Where the cable leaves an encoder, this part must seal out dust, stop the cable turning and take the pull when someone lifts the encoder by it.

- Datum: the inner face of the housing wall at the hole's centre, plus outward.
- The wall is 1 mm thick and curved, 48 mm across inside. Its hole is 7 mm square with 1.5 mm corners.
- The cable is round, 5 mm across, with a PVC jacket.
- A metal ring, 3 mm long, 7.1 mm inside and 8.1 mm outside once crimped, fixes cable and part together inside the housing.
- The part goes in from inside, drawn by the cable.
- Room: a circuit board 7.7 mm to one side of the cable's axis, the housing floor 7 mm to the other; 15 mm outward from the wall.
- Surroundings 0 to 50 °C; 10,000 a year.

Sealing and gripping both call for rubber; nitrile is used, compression moulded round a loose mandrel. The mould's halves part along the axis, so the groove isn't an undercut.

The groove is 7.2 mm square and the bore 4.7 mm. Between the 7 mm hole and the 5 mm cable the wall goes from 1.25 to 1.0 mm, a squeeze of 20% that seals both. The square form stops rotation, and the groove follows the housing's curve.

Inside, a 10 mm square flange, up to 2 mm thick, overlaps the hole by 1.5 mm a side. A pull on the cable draws the crimped ring against it. The ring sits on a 7.4 mm neck and squeezes its wall from 1.35 to 1.05 mm onto the jacket.

Outside, an 8 mm barb tapers to 7 mm over 2 mm, small enough to be pulled through yet 0.5 mm a side too large to slip back freely. A 6.8 mm sleeve runs 5.5 mm further and eases the cable's bend.

CAD program (CadQuery, mm):

```python
"""Cable bush. Along z: neck, flange, groove, barb and sleeve. The flange lies inside the cover, whose curve the groove follows.
z = 0 is the flange's inner face, 2 mm inward of the brief's datum; plus is outward."""

import cadquery as cq

BODY_D = 50
WALL = 1
BUSH_HOLE = 7
BUSH_CORNER = 1.5
BUSH_BORE, GROOVE_W = 4.7, 7.2  # free sizes: the rubber is squeezed 20% between cable and cover
BUSH_W, BUSH_T, BARB_W, BARB_T, BARB_CORNER, SLEEVE_D, SLEEVE_L = 10, 2, 8, 2, 2, 6.8, 5.5
NECK_D, NECK_L = 7.4, 3.5
BUSH_Y = BODY_D / 2 - WALL - BUSH_T

barb = BUSH_T + WALL

flange = cq.Workplane("XY").rect(BUSH_W, BUSH_W).extrude(BUSH_T).edges("|Z").fillet(2 * BUSH_CORNER)

sections = [
    cq.Sketch().rect(width, width).vertices().fillet(BARB_CORNER).moved(cq.Location(cq.Vector(0, 0, z)))
    for z, width in ((BUSH_T, BARB_W), (barb, BARB_W), (barb + BARB_T, BUSH_HOLE))
]
barb_body = cq.Workplane("XY").placeSketch(*sections).loft(ruled=True)

cover = (
    cq.Workplane("XZ", origin=(0, 0, -BUSH_Y))
    .circle(BODY_D / 2)
    .circle(BODY_D / 2 - WALL)
    .extrude(BUSH_W, both=True)
)
groove = cq.Workplane("XY").rect(GROOVE_W, GROOVE_W).extrude(barb).edges("|Z").fillet(BUSH_CORNER)
neck = cq.Workplane("XY").circle(NECK_D / 2).extrude(-NECK_L)
sleeve = cq.Workplane("XY").circle(SLEEVE_D / 2).extrude(barb + BARB_T + SLEEVE_L)

bush = (
    flange.union(barb_body)
    .cut(cover)
    .union(groove)
    .union(neck)
    .union(sleeve)
    .faces(">Z")
    .edges()
    .fillet(0.5)
    .faces(">Z")
    .workplane()
    .hole(BUSH_BORE)
)

result = bush
```
